- One of two linked leaves that push a nipper's handles apart.
- Datum: the nipper's pivot, in the frame of this leaf's handle; x across, y toward the jaws.
- Seat: a hollow curve in the handle, radius 49.25 mm about (29.7, −66.9), with an M2 screw, 4 mm head, at (−18, −54.5). The handle is 8 mm deep there.
- Mating leaf: ends in a tab 1.5 mm wide and 0.5 mm thick, between shoulders 3.5 mm wide overall. The tab must hinge in this leaf and not slip out sideways.
- That hinge lies at (4.9, −26.3) with the handles open and about (0, −22.4) shut. The angle between the leaves goes from 115° to 67°.
- Flexed at every cut, all day.
- Washed and sterilised at up to 180 °C.
- Quantity: 50,000 a year.

The hinge moves about 6.2 mm relative to the handle, at every cut. Over 34 mm of free length, strip 0.5 mm thick is strained 1.5 × 0.5 × 6.2 / 34² = 0.4%, before any preload. That calls for hard spring strip, and washing calls for stainless: 301, stamped and formed.

The root is 7 mm wide and bent to the seat's curve, which helps one screw to keep it from swivelling. A knee of 22.6 mm radius turns the blade toward the hinge. The sides taper from the root to a 3.5 mm blade, so that the bending spreads along the leaf.

Made to the shape in which it sits with the handles open, with a knee of 28.5° and 25 mm radius, the leaf would carry no load there: nothing would hold the handles fully open, and the link could rattle. So the knee is bent 3° further, to 31.5°, over the same length of strip: its radius falls to 25 × 28.5 / 31.5 = 22.6 mm, and the eye stays as far along the strip. That adds about 1.4 mm of flexing, and brings the strain with the handles shut to 1.5 × 0.5 × 7.6 / 34² = 0.5%. The model shows the leaf unloaded, with its eye that 1.4 mm beyond the hinge. The mating leaf's designer is asked for the same 3°, so that both leaves push alike.

The eye is 1.8 mm wide, leaving the tab 0.15 mm each side. It is 1.2 mm long, because the tilted tab takes up about 0.8 mm at both ends of travel. The metal left is 0.85 mm beside the eye and 1 mm beyond it, enough to pierce cleanly. Fatigue life is still to be tested.

The model, in OpenSCAD:

```openscad
// Eyed leaf.

$fn = 96;

SWING = 21;
PAST = 6;  // how far a cut reaches to be clear of the leaf
NECK_Y = -14.3;
NECK_X = -0.8;
NECK_R = 9;
SHANK_ANGLE = 25;
SHANK_L = 31;
BOW_R = 49;
SEAT_R = BOW_R + 0.25;
SCREW_AT = 43.8;
LEAF_T = 0.5;
LEAF_FROM = 54.3;
ROOT_ANGLE = 16;
LEAF_FLAT = 1;
KNEE_R = 25;
KNEE_ANGLE = 28.5;
OVERLAP = 1.7;
// a leaf narrows from root to blade, so that it bends evenly
LEAF_W = 7;
BLADE_W = 3.5;
BLADE_L = 16;
PRELOAD = 3;  // degrees: the knee is formed this much further than KNEE_ANGLE, at which it sits with the handles open
LEAF_HOLE = 2.2;
LEAF_END_R = 3;
PUNCH_R = 0.25;
EYE_W = 1.8;
EYE_L = 1.2;
EYE_FROM = -0.5;

ARC_STEPS = 48;  // facets along each bend of the leaf
EPS = 0.01;

// The unit vector at that angle from the x axis.
function toward(angle) = [cos(angle), sin(angle)];

neck_end = [NECK_X - NECK_R, NECK_Y] + toward(-SHANK_ANGLE) * NECK_R;
shank_end = neck_end + toward(-90 - SHANK_ANGLE) * SHANK_L;
bow_center = shank_end + toward(-SHANK_ANGLE) * BOW_R;

// The angle, seen from the bow's center, of the place at that distance along the handle.
function station(along) =
    let (bow_from = NECK_R * SHANK_ANGLE * PI / 180 + SHANK_L)
    180 - SHANK_ANGLE + (along - bow_from) / BOW_R * 180 / PI;

// Puts children on the leaf's seat there; z points away from the bow's center.
module seat(along) {
    translate(bow_center + toward(station(along)) * SEAT_R)
        rotate([0, 90, station(along)])
            children();
}

// the leaf's middle line, from foot to tip
foot_angle = station(LEAF_FROM);
flat_angle = foot_angle - ROOT_ANGLE;
sitting_angle = flat_angle - KNEE_ANGLE;
root_r = SEAT_R - LEAF_T / 2;

start = bow_center + toward(foot_angle) * root_r;
foot = start - toward(foot_angle - 90) * LEAF_FLAT;
root_end = bow_center + toward(flat_angle) * root_r;
flat_end = root_end + toward(flat_angle - 90) * LEAF_FLAT;
sitting_knee_end = flat_end + (toward(sitting_angle) - toward(flat_angle)) * KNEE_R;
sitting_way = toward(sitting_angle - 90);
middle = toward(SWING / 2);
reach = -(sitting_knee_end * middle) / (sitting_way * middle);  // from knee to hinge, as the leaf sits

// the same strip as it is formed, with its knee bent further
blade_angle = sitting_angle - PRELOAD;
formed_r = KNEE_R * KNEE_ANGLE / (KNEE_ANGLE + PRELOAD);
knee_center = flat_end - toward(flat_angle) * formed_r;
knee_end = knee_center + toward(blade_angle) * formed_r;
way = toward(blade_angle - 90);
CROSSING = knee_end + way * reach;
tip = CROSSING + way * OVERLAP;

// Lays a flat shape along the leaf: x runs toward the tip, y across the width.
module on_leaf(origin, angle, thickness) {
    translate(origin)
        rotate([90, 0, angle - 90])
            linear_extrude(thickness, center = true)
                children();
}

function arc(center, r, from, to) =
    [for (i = [0 : ARC_STEPS]) center + toward(from + (to - from) * i / ARC_STEPS) * r];

// The leaf's line, moved outward by that much; it runs a little past both ends, which are cut to shape.
function leaf_line(out) = concat(
    [foot - toward(foot_angle - 90) * EPS + toward(foot_angle) * out],
    arc(bow_center, root_r + out, foot_angle, flat_angle),
    arc(knee_center, formed_r + out, flat_angle, blade_angle),
    [tip + way * EPS + toward(blade_angle) * out]
);

module strip() {
    inner = leaf_line(-LEAF_T / 2);
    linear_extrude(LEAF_W, center = true)
        polygon(concat(
            leaf_line(LEAF_T / 2),
            [for (i = [len(inner) - 1 : -1 : 0]) inner[i]]
        ));
}

// what is cut away around the round root
module root_waste() {
    difference() {
        translate([-PAST, -LEAF_W])
            square([PAST + LEAF_END_R, 2 * LEAF_W]);
        hull()
            for (side = [-1, 1])
                translate([LEAF_END_R, side * (LEAF_W / 2 - LEAF_END_R)])
                    circle(r = LEAF_END_R);
    }
}

module screw_hole() {
    seat(SCREW_AT)
        cylinder(d = LEAF_HOLE, h = 4 * LEAF_T, center = true);
}

// what is cut away beside the tapered sides
wide = ((root_end + flat_end) / 2 - CROSSING) * way;
taper = (LEAF_W - BLADE_W) / 2 / (-BLADE_L - wide);

module waste() {
    root_w = LEAF_W / 2 + PAST * taper;
    difference() {
        translate([wide - 1, -LEAF_W])
            square([PAST - wide + 1, 2 * LEAF_W]);
        // rounds inner and outer corners alike
        offset(r = PUNCH_R)
            offset(r = -2 * PUNCH_R)
                offset(delta = PUNCH_R)
                    polygon([
                        [wide - PAST, -root_w],
                        [-BLADE_L, -BLADE_W / 2],
                        [OVERLAP, -BLADE_W / 2],
                        [OVERLAP, BLADE_W / 2],
                        [-BLADE_L, BLADE_W / 2],
                        [wide - PAST, root_w]
                    ]);
    }
}

module eye() {
    translate([EYE_FROM + EYE_L / 2, 0])
        offset(r = PUNCH_R)
            offset(delta = -PUNCH_R)
                square([EYE_L, EYE_W], center = true);
}

// a leaf with a round, pierced root
difference() {
    strip();
    on_leaf(foot, foot_angle, 2 * LEAF_T) root_waste();
    screw_hole();
    on_leaf(CROSSING, blade_angle, 2 * PAST) waste();
    on_leaf(CROSSING, blade_angle, 2 * LEAF_T) eye();
}
```
